- Lies over the controller in a robot's base. It keeps drips off the board and carries a flat coil of leads that winds and unwinds as the robot turns.
- Datum: centre of the base on the worktop; x forward, y left, z up.
- Stands on four M3 standoffs, tops at z = 31.6, at x = -4 and 60, y = ±34.
- Board: x -9 to 65, y ±59, z 10 to 11.6, with parts up to z = 29. Its plugs beyond y = 44 must stay reachable.
- Coil: round (22, 0), 7.4 mm high, reaching x -11 to 63 and y ±37 with the base near straight ahead; with the base turned fully left it loosens and spreads to the right, to about y = -59. It lies under a reel at z = 47.5, whose core, 32 mm across, reaches down to z = 38. The leads come in from the left, near the front.
- Motor behind x = -14; fan screws from x = 67.5; 10 mm pillars at x = 72, y = ±45; vented wall at y = -64.
- On its left face: a lead clip (M4 at x = 44, z = 60) and a small cover (M3 at x = 0, z = 60), which roofs the plugs and the board's left edge.
- 600 a year; a small tool can be paid for.

Made of sheet, the roof, fence and splash screen would take several folded parts with open corners, so this is worth a mould. Flame-rated ABS also insulates above a live board.

The floor is 2 mm thick with its top at z = 37. A fence up to z = 53 holds the coil, and opens at the front left, where a nose of 6 mm radius leads the cables in without a sharp edge. On the vented side a skirt drops to z = 9, below the board's underside, and turns the rear corner. A 4 mm gap in the fence there drains spills down the skirt's outside. With the base turned fully left the coil can rub across this gap, whose edges are drawn square: the two upright ones inside the fence must be rounded to 0.5 mm, or they may chafe the leads.

The left edge stops at y = 43, clear of the plugs, and rises as a lip to z = 65 for clip and cover. Bosses reach down 3.4 mm to the standoffs, and their screws are countersunk so the coil slides over them.

Walls have 0.5° of draft and 1 mm root radii. The lip's two holes lie across the mould's opening direction, so they are drilled afterwards, which saves a slide.

The part in build123d (millimetres):

```python
"""Cable shelf. The floor's underside lies on z = 0, which is 35 above the worktop; x and y are the base's."""

import math
from build123d import *

def polar(radius, angle, about=(0, 0)):
    return about[0] + radius * math.cos(math.radians(angle)), about[1] + radius * math.sin(math.radians(angle))


def corners(x, y, about=0):
    return [(about + i * x, j * y) for i in (-1, 1) for j in (-1, 1)]


M3_CLEAR, M4_CLEAR, M3_SINK = 3.4, 4.5, 6.8
DRAFT = 0.5
BOARD_X = 28
BOARD_Z = 10
BOARD_T = 1.6
BOARD_HOLES = corners(32, 34)
SHELF_POST, SHELF_ENDS, SHELF_SIDES, SKIRT_FOOT, FENCE_TOP, LIP_TOP = 20, (-13, 66), (-61.5, 43), 9, 53, 65
SHELF_Z, SHELF_T, SHELF_BOSS, SHELF_HOLES = 35, 2, 7.5, [(BOARD_X + x, y) for x, y in BOARD_HOLES]
SHELF_ROOT, FENCE_CORNER = SHELF_T / 2, 2 * SHELF_T  # radii: where a wall meets the floor, and outside the fence's corners
NOSE_X = 49
NOSE_R = 6
SILL = 2
DRAIN_X = 34
DRAIN_W = 4
LOOM_NUT = (44, 60)
COVER_NUT = (0, 60)
ROOT_R = 0.5


def rim(circles):
    """The outline that runs anticlockwise round circles (x, y, radius) on their tangents; a negative radius is a hollow."""
    ways = []
    for (x0, y0, r0), (x1, y1, r1) in zip(circles, circles[1:] + circles[:1]):
        ways.append(math.degrees(math.atan2(y1 - y0, x1 - x0) + math.asin((r0 - r1) / math.hypot(x1 - x0, y1 - y0))))
    edges = []
    for k, (x, y, r) in enumerate(circles):
        come, go, ahead = ways[k - 1], ways[k], circles[(k + 1) % len(circles)]
        sweep = (go - come) % 360 if r > 0 else -((come - go) % 360)
        if r:
            edges.append(Edge.make_three_point_arc(*(polar(r, come + sweep * f - 90, (x, y)) for f in (0, 0.5, 1))))
        edges.append(Edge.make_line(polar(r, go - 90, (x, y)), polar(ahead[2], go - 90, ahead)))
    return Face(Wire(edges))


def ring_sector(inner, outer, start, end):
    with BuildSketch(mode=Mode.PRIVATE) as sector:
        with BuildLine():
            for radius in (inner, outer):
                CenterArc((0, 0), radius, start, end - start)
            for angle in (start, end):
                Line(polar(inner, angle), polar(outer, angle))
        make_face()
    return sector.sketch


SHELF_STAND = SHELF_Z - BOARD_Z - BOARD_T - SHELF_POST
LIP_HOLES = [((x, SHELF_SIDES[1], z - SHELF_Z), d) for (x, z), d in ((COVER_NUT, M3_CLEAR), (LOOM_NUT, M4_CLEAR))]


def fence_outline(inset):
    (rear, front), (right, left), r = SHELF_ENDS, SHELF_SIDES, FENCE_CORNER
    return rim([(front - inset, left - inset, 0), *[(x, y, r - inset) for x, y in ((rear + r, left - r), (rear + r, right + r), (front - r, right + r))]])


def shelf_moulding():
    (rear, front), (right, left), t, r = SHELF_ENDS, SHELF_SIDES, SHELF_T, FENCE_CORNER
    plan, room = fence_outline(0), fence_outline(t)
    ring = plan - room
    with BuildPart(mode=Mode.PRIVATE) as shelf:
        extrude(plan, amount=t, dir=(0, 0, 1), taper=DRAFT)  # floor
        extrude(ring, amount=t + SILL, dir=(0, 0, 1), taper=DRAFT)  # sill
        with BuildSketch():  # fence, with its mouth and nose
            add(ring)
            with Locations((NOSE_X, left - NOSE_R)):
                Rectangle(front - t - NOSE_X, NOSE_R, align=Align.MIN, mode=Mode.SUBTRACT)
                add(ring_sector(NOSE_R - t, NOSE_R, 0, 90))
        extrude(amount=FENCE_TOP - SHELF_Z, dir=(0, 0, 1), taper=DRAFT)
        with BuildSketch():  # lip
            with Locations((rear + r, left - t)):
                Rectangle(NOSE_X - rear - r, t, align=Align.MIN)
        extrude(amount=LIP_TOP - SHELF_Z, taper=DRAFT)
        with BuildSketch():  # skirt, which turns the rear corner
            add(ring)
            with Locations((rear, right)):
                Rectangle(front - r - rear, r, align=Align.MIN, mode=Mode.INTERSECT)
        extrude(amount=SHELF_Z - SKIRT_FOOT, dir=(0, 0, -1), taper=DRAFT)
        with BuildSketch():
            with Locations(*SHELF_HOLES):
                Circle(SHELF_BOSS / 2)
        extrude(amount=-SHELF_STAND, taper=2 * DRAFT)
        under, over = shelf.faces().filter_by(Plane.XY).sort_by(SortBy.AREA)[-2:].sort_by(Axis.Z)
        skirt_root = [edge for edge in under.edges() if room.outer_wire().distance_to(edge @ 0.5) < 1e-3]
        fillet([*over.edges(), *skirt_root], SHELF_ROOT)
        fillet([edge for edge in shelf.edges().filter_by(GeomType.CIRCLE) if abs(edge.radius - SHELF_BOSS / 2) < 1e-3], ROOT_R)  # the bosses' roots
        with BuildSketch(Plane.XY.offset(t)):  # a gap that drains down the skirt's outside
            with Locations((DRAIN_X, right + t)):
                Rectangle(DRAIN_W, 3 * t)
        extrude(amount=FENCE_TOP - SHELF_Z, taper=-DRAFT, mode=Mode.SUBTRACT)
        with Locations(*[(x, y, t) for x, y in SHELF_HOLES]):  # the coil slides over these heads
            CounterSinkHole(M3_CLEAR / 2, M3_SINK / 2, t + SHELF_STAND, 90)
    return shelf.part


with BuildPart() as shelf:
    add(shelf_moulding())
    for at, d in LIP_HOLES:
        with Locations(Pos(*at) * Rot(-90, 0, 0)):
            Hole(d / 2, SHELF_T)

result = shelf.part
```
